We need the backbone plate of a small racing quadcopter. Four arms are clamped against its underside, and circuit boards and an upper deck stand on top.

Datum: plate centre, x across, y to the rear.
- Arm screws, M3, come up from below at (±18.9, ±19.3).
- M3 screws at (±10, ±10) also come from below. They hold a central key now and the boards later.
- Four 5 mm standoffs with M3 threads stand at (±11.25, ±25.25), screwed from below.
- A battery lead leaves at the rear and must be tied down.

Each arm brings 16 N of upward thrust, 96.5 mm from the centre. Arms are changed at the track with one hex key, so nobody can hold a nut on top. Hardware may stand 2 mm above the upper face. The craft crashes daily, and every gram counts. We build 400 a year.

Eight screws come from below with no hand free above, so their threads must stay in the plate. I press M3 nuts into eight 4.2 mm seats from the top. Screw tension then pulls each flange against the plate.

The plate is routed from 2 mm phenolic laminate, which is light and needs no tooling. The four standoffs bring their own threads and get plain 3.1 mm holes, close enough to locate them.

The outline reaches 24.4 mm to each side and 28.3 mm to front and rear, which leaves material round every arm screw and standoff. Between the holes, two end windows and two side windows take out mass. Its strength under thrust needs a test.

Two slots of 3.4 x 1.6 mm in the rear bar take a cable tie for the battery lead. The outer edges are chamfered 0.3 mm on both faces; the lower chamfer leads a new arm in under the plate.

The model, in CadQuery:

```python
"""Mid plate."""

import math
import cadquery as cq

ARM_ANGLE = 45.5  # from the cross axis: a barely stretched X
ARM_SCREW_R = 27
STACK = 20  # 20 x 20 flight stack, M3
POST_ACROSS, POST_ALONG = 22.5, 50.5  # between the standoffs
POST_X, POST_Y = POST_ACROSS / 2, POST_ALONG / 2
PLATE_T = 2
LOCATE_D = 3.1
EDGE_BREAK = 0.3
NUT_SEAT_D = 4.2
WAIST_HALF = 17.2
MID_QUARTER = [(WAIST_HALF, 8.9, 4), (24.4, 16.2, 4), (24.4, 22.2, 5), (12.3, 28.3, 3.5)]
MID_END_WINDOW = [(0, 5.4, 1.5), (10, 16.9, 1.5), (4.9, 21.2, 2)]  # half
MID_SIDE_WINDOW = [(5.2, 0, 1.5), (10, -5.5, 1.2), (13.3, -3.2, 1.5), (13.3, 3.2, 1.5), (10, 5.5, 1.2)]
TIE_SLOT_X, TIE_SLOT_L, TIE_SLOT_W = 4.1, 3.4, 1.6  # for a cable tie round the battery lead
ARM_ANGLES = (ARM_ANGLE, 180 - ARM_ANGLE, 180 + ARM_ANGLE, -ARM_ANGLE)
POSTS = [(POST_X, POST_Y), (-POST_X, POST_Y), (-POST_X, -POST_Y), (POST_X, -POST_Y)]
STACK_HOLES = [(sx * STACK / 2, sy * STACK / 2) for sx, sy in ((1, 1), (-1, 1), (-1, -1), (1, -1))]


def on_arm(along, across=0, angle=ARM_ANGLE):
    """A place along and across an arm, in the frame's x and y."""
    c, s = math.cos(math.radians(angle)), math.sin(math.radians(angle))
    return along * c - across * s, along * s + across * c


ARM_SCREWS = [on_arm(ARM_SCREW_R, 0, angle) for angle in ARM_ANGLES]


def both_sides(half):
    """The corners of a whole outline from those at x >= 0."""
    return half + [(-x, y, r) for x, y, r in reversed(half) if x]


def all_round(quarter):
    """The corners of a whole outline from those of its first quadrant."""
    return both_sides([(x, -y, r) for x, y, r in reversed(quarter) if y] + quarter)


def outline(corners):
    """A closed wire of straights and tangent arcs, from corners (x, y, radius)."""
    points = [cq.Vector(x, y) for x, y, _ in corners]
    bends = []
    for k, (here, (_, _, radius)) in enumerate(zip(points, corners)):
        back, on = (points[k - 1] - here).normalized(), (points[(k + 1) % len(points)] - here).normalized()
        reach = radius / math.tan(back.getAngle(on) / 2)
        bends.append((here + back * reach, here + on * reach))
    last = bends[-1][1]
    wire = cq.Workplane("XY").moveTo(last.x, last.y)
    for start, end in bends:
        wire = wire.lineTo(start.x, start.y).tangentArcPoint(end, relative=False)
    return wire.close()


plate = outline(all_round(MID_QUARTER)).extrude(PLATE_T)
plate = plate.faces("|Z").edges().chamfer(EDGE_BREAK)

for corners in (both_sides(MID_END_WINDOW), MID_SIDE_WINDOW):
    window = outline(corners).extrude(PLATE_T)
    plate = plate.cut(window).cut(window.rotate((0, 0, 0), (0, 0, 1), 180))

result = (
    plate.faces(">Z")
    .workplane(origin=(0, 0, 0))
    .tag("top")
    .pushPoints([(TIE_SLOT_X, POST_Y), (-TIE_SLOT_X, POST_Y)])
    .slot2D(TIE_SLOT_L, TIE_SLOT_W, 90)
    .cutThruAll()
    .workplaneFromTagged("top")
    .pushPoints(ARM_SCREWS + STACK_HOLES)
    .hole(NUT_SEAT_D)
    .workplaneFromTagged("top")
    .pushPoints(POSTS)
    .hole(LOCATE_D)
)
```
